A conduit of 42 mm runs along a robot's lower arm and is held at two places. We need the piece between each conduit clamp and the arm, 600 a year.

The clamp is a bought hinged one. Its foot is 50 wide and has two M6 threads, 36 apart across the conduit, that are screwed from behind. The arm has two round bosses, 30 across at the top, with M8 threads 68 apart, also across the conduit. Their line lies 45 from the clamp's middle along the conduit. The arm's surface is about 20 below the boss tops at one place, and 40 at the other.

Users will want to tie their own hoses alongside, so provide for three cable ties beyond the bosses. Allow for 250 N at the clamp, the weight of the whole harness. The surroundings are dusty, with splashes and weld spatter.

Bosses and clamp foot can share one plane, so a flat plate does it, with no bends. It is laser-cut from 4 mm S235, tumbled and powder-coated.

Under the clamp it is 54 wide. Two ears reach out to 94 for the M8 screws, with 13 mm from the holes' centres to the edge. Their heads end 27.5 from the middle and clear the conduit's 21, so they can be reached with the conduit in place. The clamp's own screws go in from behind, where the bosses leave room.

With 250 N at the clamp and the ears 30 mm away, the 54 × 4 section sees 250 × 30 / 144 = 52 MPa.

Past the ears, a tongue 40 wide runs on to 126 from the clamp. It has three pairs of notches, 5 deep and 7 wide, which keep cable ties from sliding.

The part in build123d (millimetres):

```python
"""Clamp plate."""

import math
from typing import NamedTuple
from build123d import *

UP = (0, 0, 1)
STOCK = 4  # on the faces of castings that are machined; where these meet the cast skin, the edge is broken 0.3 by hand before painting
LEAD = 1  # chamfer at the mouth of a seat
METRIC = {3: (0.5, 3.4, 6.5, 5.5, 2.5), 4: (0.7, 4.5, 8, 7, 3), 5: (0.8, 5.5, 10, 8.5, 4), 6: (1, 6.6, 11, 10, 5), 8: (1.25, 9, 15, 13, 6),
          10: (1.5, 11, 18, 16, 8), 12: (1.75, 13.5, 20, 18, 10), 16: (2, 17.5, 26, 24, 14), 20: (2.5, 22, 33, 30, 17)}
BOSS_SHIFT = 45
BOSS_GAP = 68
CLAMP_HOLES = 36
SHEET = 4
CLAMP_PLATE, TONGUE_W = (54, 34, 126), 40  # width, length before and behind the clamp
TIE_NOTCH, TIE_NOTCHES = (5, 7), (78, 94, 110)  # for cable ties, in both edges of the tongue: depth, width; their distances from the clamp


def facing(at, up, along=None):
    """The plane through a point that looks toward up."""
    return Plane(at, x_dir=along or ((0, 1, 0) if abs(Vector(up).X) > 0.9 else (1, 0, 0)), z_dir=up)


def placed(at, up, along=None):
    return facing(at, up, along).location


def outline(plane, points):
    """A polygon; a third number rounds that corner, or chamfers it if negative."""
    with BuildSketch(plane) as sketch:
        with BuildLine():
            Polyline(*[p[:2] for p in points], close=True)
        make_face()
        for p in points:
            if len(p) > 2:
                corner = sketch.vertices().sort_by_distance((p[0], p[1], 0))[0]
                fillet(corner, p[2]) if p[2] > 0 else chamfer(corner, -p[2])
    return sketch.sketch


def oblong(plane, at, length, width, radius=None, angle=0):
    """A rectangle with round corners; without a radius, a slot."""
    with BuildSketch(plane) as sketch:
        with Locations(at):
            if radius is None:
                SlotOverall(max(length, width), min(length, width), rotation=angle + 90 * (width > length))
            elif radius:
                RectangleRounded(length, width, radius, rotation=angle)
            else:
                Rectangle(length, width, rotation=angle)
    return sketch.sketch


def disc(plane, diameter, at=(0, 0)):
    with BuildSketch(plane) as sketch:
        with Locations(at):
            Circle(diameter / 2)
    return sketch.sketch


def prism(sketch, way, length, edge=0, mode=Mode.ADD):
    """Extrudes a sketch, and rounds the edges at both ends."""
    with BuildPart() as feature:
        extrude(sketch, amount=length, dir=way)
        if edge:
            ends = feature.faces().filter_by(Plane(origin=(0, 0, 0), z_dir=way))
            fillet([e for f in ends for e in f.edges()], edge)
    add(feature.part, mode=mode)


def barrel(at, way, diameter, length, edge=0, mode=Mode.ADD):
    prism(disc(facing(at, way), diameter), way, length, edge, mode)


def turned(profile, plane=Plane.XY, mode=Mode.ADD):
    """Revolves (radius, height) points about the plane's normal."""
    section = Plane(plane.origin, x_dir=plane.x_dir, z_dir=-plane.y_dir)
    revolve(outline(section, profile), axis=Axis(plane.origin, plane.z_dir), mode=mode)


class Facing(NamedTuple):
    """A round face that is milled flat; hole is what lies open in its middle."""
    name: str
    at: tuple
    up: tuple
    d: float
    hole: float = 0


class Pad(NamedTuple):
    """A raised pad that is milled flat, by passes along its length."""
    name: str
    at: tuple
    up: tuple
    along: tuple
    length: float
    width: float


class Seat(NamedTuple):
    """A round recess. hole: what lies open in its floor; fit: it is finished and has a lead-in; cored: the casting has it, less the stock."""
    name: str
    at: tuple
    up: tuple
    d: float
    depth: float
    hole: float = 0
    fit: bool = False
    cored: bool = True


class Holes(NamedTuple):
    """Like holes that run from their points against up. A counterbore (diameter, height) stands above the points."""
    name: str
    points: list
    up: tuple
    d: float
    depth: float
    pitch: float = 0
    through: bool = False
    sink: tuple = None
    ream: bool = False
    pointed: bool = False  # the counterbore is drilled, and ends in a cone
    centre: tuple = None  # of the circle on which dowel holes lie

    @property
    def drill(self):
        return round(self.d - self.pitch - self.ream * (0.2 if self.d < 13 else 0.5) + 0.01, 1)

    @property
    def drill_depth(self):
        return self.depth + math.ceil(2 * self.pitch)


def cutter(f):
    """The room that the tools sweep for one feature, standing on z = 0."""
    with BuildPart(mode=Mode.PRIVATE) as tool:
        if isinstance(f, Facing):
            barrel((0, 0, 0), UP, f.d + 4, STOCK + 1)
        elif isinstance(f, Pad):
            prism(oblong(Plane.XY, (0, 0), f.length + 4, f.width + 4, 0), UP, STOCK + 1)
        elif isinstance(f, Seat):
            r, mouth = f.d / 2, min(LEAD, f.depth / 8) * f.fit
            wall = [(r, -mouth), (r + mouth, 0), (r + mouth, 0.5)] if f.fit else [(r, STOCK + 1)]
            turned([(0, -f.depth), (r, -f.depth), *wall, (0, wall[-1][1])])
        else:
            r, core = f.d / 2, f.drill / 2
            top = [(0, f.sink[1]), (f.sink[0] / 2, f.sink[1]), (f.sink[0] / 2, 0), (r, -0.6 * (f.sink[0] / 2 - r) * f.pointed)] if f.sink else [(0, 1), (r, 1)]
            pilot = [(core, -f.depth), (core, -f.drill_depth)] if f.pitch else [(core, -f.depth)] * f.ream
            end = [(r, -f.depth - 1), (0, -f.depth - 1)] if f.through else [(r, -f.depth), *pilot, (0, -f.drill_depth - 0.6 * core)]
            turned(top + end)
    return tool.part


def machine(*features):
    """Takes away what the cutters take: faces and seats first, then the holes."""
    for f in features:
        if not isinstance(f, Holes):
            add(placed(f.at, f.up, f.along if isinstance(f, Pad) else None) * cutter(f), mode=Mode.SUBTRACT)
    holes = [Plane(p, z_dir=f.up).location * tool for f in features if isinstance(f, Holes) for tool in [cutter(f)] for p in f.points]
    if holes:
        add(holes, mode=Mode.SUBTRACT)


def plate(sketch, thickness, *holes):
    with BuildPart() as piece:
        extrude(sketch, amount=thickness, dir=UP)
        machine(*holes)
    return piece.part


def pierced(shape, size, points, *windows):
    """A flat with clearance holes for screws of that size."""
    with BuildSketch() as flat:
        add(shape)
        with Locations(*points):
            Circle(METRIC[size][1] / 2, mode=Mode.SUBTRACT)
        for window in windows:
            add(window, mode=Mode.SUBTRACT)
    return flat.sketch


def clamp_plate_flat():
    """The clamp stands at the origin, the conduit runs along y."""
    width, before, behind = CLAMP_PLATE
    ear = BOSS_GAP / 2 + 13
    half = [(width / 2, -before, 6), (width / 2, BOSS_SHIFT - 15, 4), (ear, BOSS_SHIFT - 15, 6), (ear, BOSS_SHIFT + 15, 6), (TONGUE_W / 2, BOSS_SHIFT + 15, 4), (TONGUE_W / 2, behind, 4)]
    shape = pierced(outline(Plane.XY, [*half, *[(-p[0], *p[1:]) for p in half[::-1]]]), 8, [(s * BOSS_GAP / 2, BOSS_SHIFT) for s in (1, -1)])
    notches = [oblong(Plane.XY, (s * TONGUE_W / 2, y), 2 * TIE_NOTCH[0], TIE_NOTCH[1], 2) for y in TIE_NOTCHES for s in (1, -1)]
    return pierced(shape, 6, [(s * CLAMP_HOLES / 2, 0) for s in (1, -1)], *notches)


result = plate(clamp_plate_flat(), SHEET)
```
